- A swinging mower knife on a bar that turns at 3,000 rpm. It cuts grass, lifts it, and must swing back from stones.
- Datum: underside of the bar, z = 0, at the knife's pivot, 170 mm from the bar's axis.
- Pivot: a hardened shoulder of 20.2 mm diameter from z = 0 to -4.5, with a 32 mm flange below it.
- The pivot's bolt head reaches down to z = -13.9 and must not run lower than the cut.
- The deck's skirt ends at z = -22.
- The tip stays within a circle of 550 mm diameter.
- Wet grass, sand, stones; resharpened in the workshop.
- 1,200 a year.

A flat knife would cut above its own bolt head. I crank this one down by 12 mm, so the edge runs at about z = -16, some 2 mm below the head and 6 mm above the skirt's rim.

The blank is 4 mm thick and 50 mm wide, with 0.5 mm of play in its seat and a 21 mm hole on the 20.2 mm shoulder, so it swings freely. It reaches 103 mm from the pivot and sweeps 548 mm.

It weighs about 0.18 kg and pulls 0.18 × 0.215 × 314² = 3.8 kN. The crank's bending decides: at most 3,800 × 12 / (50 × 4² / 6) = 342 MPa, which the hardened steel bears.

Behind the edge a wing, bent up 25 degrees, lifts the grass. 42CrMo4 is cut by laser and bent while soft, then hardened to 45 HRC, which resists wear without chipping on stones. The 25 degree bevel is ground after hardening.

The model, in FreeCAD:

```python
"""Knife. Its origin is on the pivot's axis, level with the cutting edge, 16.25 below the underside of the bar."""

import math
import FreeCAD as App
import Part
from FreeCAD import Vector

CUT_D = 550
KNIFE_X = 170
KNIFE_W, KNIFE_T, KNIFE_BEVEL = 50, 4, 25
KNIFE_STEP, KNIFE_DROP, KNIFE_CRANK = 22, 12, 25  # cranked down, so that its bolt's head runs above the cut and inside the skirts
KNIFE_FLAT = KNIFE_STEP + KNIFE_DROP / math.tan(math.radians(KNIFE_CRANK))
KNIFE_HOLE, KNIFE_EDGE_FROM = 21, 54
WING_FROM, WING_Y, WING_L, WING_ANGLE, WING_R = 60, 10, 22, 25, 10
KNIFE_L = math.floor(math.sqrt((CUT_D / 2) ** 2 - (KNIFE_W / 2) ** 2) - KNIFE_X)


def polar(r, degrees, centre=(0, 0)):
    return centre[0] + r * math.cos(math.radians(degrees)), centre[1] + r * math.sin(math.radians(degrees))


def wrap(*circles):
    """The outline drawn anticlockwise round circles (x, y, r). r = 0 is a corner, and a negative r a hollow."""
    normals = []
    for (x0, y0, r0), (x1, y1, r1) in zip(circles, circles[1:] + circles[:1]):
        normals.append(math.degrees(math.atan2(y1 - y0, x1 - x0) - math.acos((r0 - r1) / math.hypot(x1 - x0, y1 - y0))))
    edges = []
    for k, (x, y, r) in enumerate(circles):
        come, leave, (x1, y1, r1) = normals[k - 1], normals[k], circles[(k + 1) % len(circles)]
        if r:
            turn = (leave - come) % 360 if r > 0 else -((come - leave) % 360)
            edges.append(Part.Arc(*[Vector(*polar(r, come + turn * f, (x, y)), 0) for f in (0, 0.5, 1)]).toShape())
        edges.append(Part.LineSegment(Vector(*polar(r, leave, (x, y)), 0), Vector(*polar(r1, leave, (x1, y1)), 0)).toShape())
    return Part.Face(Part.Wire(edges))


def folded(points, t, r):
    """The section of a folded sheet. points run along one face, the metal lies to their left, and r is the inside radius."""
    ways = [math.degrees(math.atan2(b[1] - a[1], b[0] - a[0])) for a, b in zip(points, points[1:])]
    near, far = [(*points[0], 0)], [(*polar(t, ways[0] + 90, points[0]), 0)]
    for p, a, b in zip(points[1:], ways, ways[1:]):
        turn = (b - a + 180) % 360 - 180
        radius = r + t if turn > 0 else -r
        centre = polar(radius / math.cos(math.radians(turn / 2)), a + turn / 2 + 90, p)
        near.append((*centre, radius))
        far.append((*centre, t - radius))
    return wrap(*near, (*points[-1], 0), (*polar(t, ways[-1] + 90, points[-1]), 0), *far[::-1])


def knife_blank():
    """The knife before its edge is ground. It cuts toward -y."""
    half, heel = KNIFE_W / 2, WING_Y - WING_R / 2
    crank = folded([(-half, KNIFE_DROP), (KNIFE_STEP, KNIFE_DROP), (KNIFE_FLAT, 0), (KNIFE_L, 0)], KNIFE_T, WING_R)
    crank.Placement = App.Placement(Vector(0, half, 0), App.Rotation(Vector(1, 0, 0), 90))
    knife = crank.extrude(Vector(0, -KNIFE_W, 0))

    outline = wrap((0, 0, half), (KNIFE_L, -half, 0), (KNIFE_L, heel, 0), (KNIFE_EDGE_FROM + 4, heel + 4, -4), (KNIFE_EDGE_FROM, half, 0))
    knife = knife.common(outline.extrude(Vector(0, 0, KNIFE_DROP + KNIFE_T)))
    knife = knife.cut(Part.makeCylinder(KNIFE_HOLE / 2, KNIFE_DROP + KNIFE_T))

    wing = folded([(heel, 0), (WING_Y, 0), polar(WING_L, WING_ANGLE, (WING_Y, 0))], KNIFE_T, WING_R)
    wing.Placement = App.Placement(Vector(WING_FROM, 0, 0), App.Rotation(Vector(1, 1, 1), 120))
    return knife.fuse(wing.extrude(Vector(KNIFE_L - WING_FROM, 0, 0))).removeSplitter()


half = KNIFE_W / 2
bevel = Part.Face(Part.makePolygon([
    Vector(KNIFE_EDGE_FROM, -half, 0),
    Vector(KNIFE_EDGE_FROM, KNIFE_T / math.tan(math.radians(KNIFE_BEVEL)) - half, KNIFE_T),
    Vector(KNIFE_EDGE_FROM, -half, KNIFE_T),
    Vector(KNIFE_EDGE_FROM, -half, 0),
]))
knife = knife_blank().cut(bevel.extrude(Vector(KNIFE_L, 0, 0)))

result = knife.removeSplitter()
Part.show(result)
```
